- Closes one end of a magnetic piston, carries its seal and its guide ring, and clamps the magnet stack.
- Datum: z = 0 on the stack's end face, z toward the air chamber.
- Stack: ends in a steel ring 15.4 mm across.
- Shaft: 5 mm in diameter to z = 2.5, then M4 to z = 9.5. Tightened to 0.5 N·m; the stack must take the clamping force, not the shaft's shoulder.
- Cylinder bore: 16 mm; only the guide ring and seal may touch it.
- Guide ring: plastic, bore 12 mm, length 9 mm, outside 15.92 mm, uncut; free to turn.
- Seal: cup type, 16 × 10 × 2.8 mm, open toward the chamber.
- Room: a fixed part stands at z = 25.5 at the end of the stroke.
- Load: 0.7 MPa, 141 N.
- Two in each piston, 1000 a year.

The guide ring is uncut, so it must slide on from the stack side. Its journal is therefore open at z = 0, 11.96 mm across and 9.15 mm long. Once the end is screwed up, the stack's last ring keeps the guide ring in, with 0.15 mm of float.

Next comes a land and then the seal's groove, 10 mm at the root and 3.15 mm wide. The land and head are 15.4 mm across, 0.3 mm clear of the bore on each side. The guide ring has far less play than that, so metal does not touch the bore.

The pilot hole is 5.03 mm across and 3 mm deep, 0.5 mm deeper than the shaft enters, so the end clamps on the stack. The M4 thread stops at 11.2 mm and the hole is blind, so no air leaks along the shaft.

Two flats, 13 mm apart, on the head take a spanner. The part is 20 mm long, which leaves 5.5 mm at the stroke's end. It is turned from 6061-T6.

The part in OpenSCAD (millimetres):

```openscad
// Piston end. It presses on the stack with z = 0, and is screwed on with threadlocker.

$fn = 96;
eps = 0.01;

BORE = 16;
BREAK = 0.3;  // broken edges and lead-ins
SEAL_LEAD = 1;  // length of the chamfers that seals are drawn over
PITCH = 0.7;
TAP_DRILL = 3.3;
DRILL_ANGLE = 118;
TAP_RUNOUT = 2;  // pitches of drilled hole under a thread
INNER_YOKE = [15.4, 5.03];
SHAFT_THREAD = 4;
// at the stroke's end the fixed part is 5.5 mm away, so the piston can't break away there from the magnets that it pulls along outside the cylinder
PISTON_D = 15.4;
PISTON_END_L = 20;
PISTON_PILOT = 3;
PISTON_THREAD = 11.2;
WEAR_SEAT = 12;
WEAR_L = 9;
WEAR_PLAY = 0.04;
WEAR_FLOAT = 0.15;
CUP_AT = 11;
CUP_SEAT = 10;
CUP_GROOVE = 3.15;
PISTON_FLATS = 13;
PISTON_FLATS_L = 2.5;

WEAR_JOURNAL = WEAR_SEAT - WEAR_PLAY;

// Length of a drill's point.
function point(d) = d / 2 / tan(DRILL_ANGLE / 2);

// Full-diameter depth of the tap drill under a thread.
function drilled_depth(deep) = deep + TAP_RUNOUT * PITCH;

// A piece of revolution about z, from its (diameter, z) outline.
module revolved(profile) {
    rotate_extrude()
        polygon([for (p = profile) [p[0] / 2, p[1]]]);
}

module ring(outside, hole, length) {
    difference() {
        cylinder(d = outside, h = length);
        translate([0, 0, -eps])
            cylinder(d = hole, h = length + 2 * eps);
    }
}

// The threaded hole up from z = 0, with its pilot and countersink.
module shaft_hole() {
    drilled = drilled_depth(PISTON_THREAD);
    revolved([
        [0, -eps],
        [INNER_YOKE[1] + 2 * (BREAK + eps), -eps],
        [INNER_YOKE[1], BREAK],
        [INNER_YOKE[1], PISTON_PILOT],
        [SHAFT_THREAD, PISTON_PILOT],
        [SHAFT_THREAD, PISTON_THREAD],
        [TAP_DRILL, PISTON_THREAD],
        [TAP_DRILL, drilled],
        [0, drilled + point(TAP_DRILL)]
    ]);
}

difference() {
    revolved([
        [0, 0],
        [WEAR_JOURNAL - 2 * BREAK, 0],
        [WEAR_JOURNAL, BREAK],
        [WEAR_JOURNAL, WEAR_L + WEAR_FLOAT],
        [PISTON_D, WEAR_L + WEAR_FLOAT],
        [PISTON_D, PISTON_END_L - SEAL_LEAD],
        [PISTON_D - SEAL_LEAD, PISTON_END_L],
        [0, PISTON_END_L]
    ]);

    translate([0, 0, CUP_AT])
        ring(BORE, CUP_SEAT, CUP_GROOVE);

    shaft_hole();

    for (j = [0, 1])
        mirror([0, j, 0])
            translate([-BORE / 2, PISTON_FLATS / 2, PISTON_END_L - PISTON_FLATS_L])
                cube([BORE, BORE, PISTON_FLATS_L + eps]);
}
```
